A battery welding machine has a bare metal deck where operators put down tools, nickel strip and live packs of up to 60 V. The front of the deck needs a covering that protects and insulates. Positions are from the middle of the deck's front edge.

- The deck is 900 mm wide, with 3 mm corner radii. Countersunk screw heads lie 0.5 mm below its surface.
- A 136 mm wide drive unit stands on the centre line, from 250 mm back to beyond the covered area.
- Two 40 x 40 mm posts stand flush with the deck's sides, their front faces 190 mm back.
- Openings for other machinery start 613 mm back; stay clear of them.
- Side doors close flush with the deck's sides, their lower edges 3 mm above it.
- Indoor use, with some oil and grease.
- 100 a year.

The doors set the thickness: 2 mm of rubber leaves 1 mm under their lower edges. NBR stands up to the oil and grease, insulates at pack voltage and is soft under tools.

The outline is 900 x 600 mm with the deck's own 3 mm corners, so it reaches the front and side edges and ends 13 mm ahead of the openings. A 138 mm wide slot, open to the rear, starts 249 mm back and clears the drive unit by 1 mm all round. Two side notches leave the same 1 mm at the posts. The mat can therefore be laid or replaced without touching either.

It needs no holes, since the deck's screws lie below the surface. A flat outline like this is laser-cut from sheet, and 100 a year does not pay for a cutting die.

The model, in build123d:

```python
"""Mat."""

from build123d import *

PROFILE = 40
PROFILE_CORNER = 3
HALF = PROFILE / 2
WIDTH = 900
MAT_T = 2
MAT_DEPTH = 600
HOOD_FRONT = 190
MODULE_WIDE = 136
END_PLATE_T = 16
Y_ORIGIN = 266
CUT = Mode.SUBTRACT


def pad(a, b, radius, z, centre=(0, 0), mode=Mode.ADD):
    """A rectangle with round corners, extruded between two heights."""
    with BuildSketch(Plane.XY.offset(z[0])) as outline:
        with Locations(centre):
            RectangleRounded(a, b, radius)
    extrude(outline.sketch, z[1] - z[0], mode=mode)


with BuildPart() as mat:
    pad(WIDTH, MAT_DEPTH, PROFILE_CORNER, (0, MAT_T), (0, MAT_DEPTH / 2))
    pad(MODULE_WIDE + 2, MAT_DEPTH, 1, (0, MAT_T), (0, Y_ORIGIN - END_PLATE_T - 1 + MAT_DEPTH / 2), CUT)
    for s in (-1, 1):
        pad(2 * PROFILE + 2, PROFILE + 2, PROFILE_CORNER, (0, MAT_T), (s * WIDTH / 2, HOOD_FRONT + HALF), CUT)

result = mat.part
```
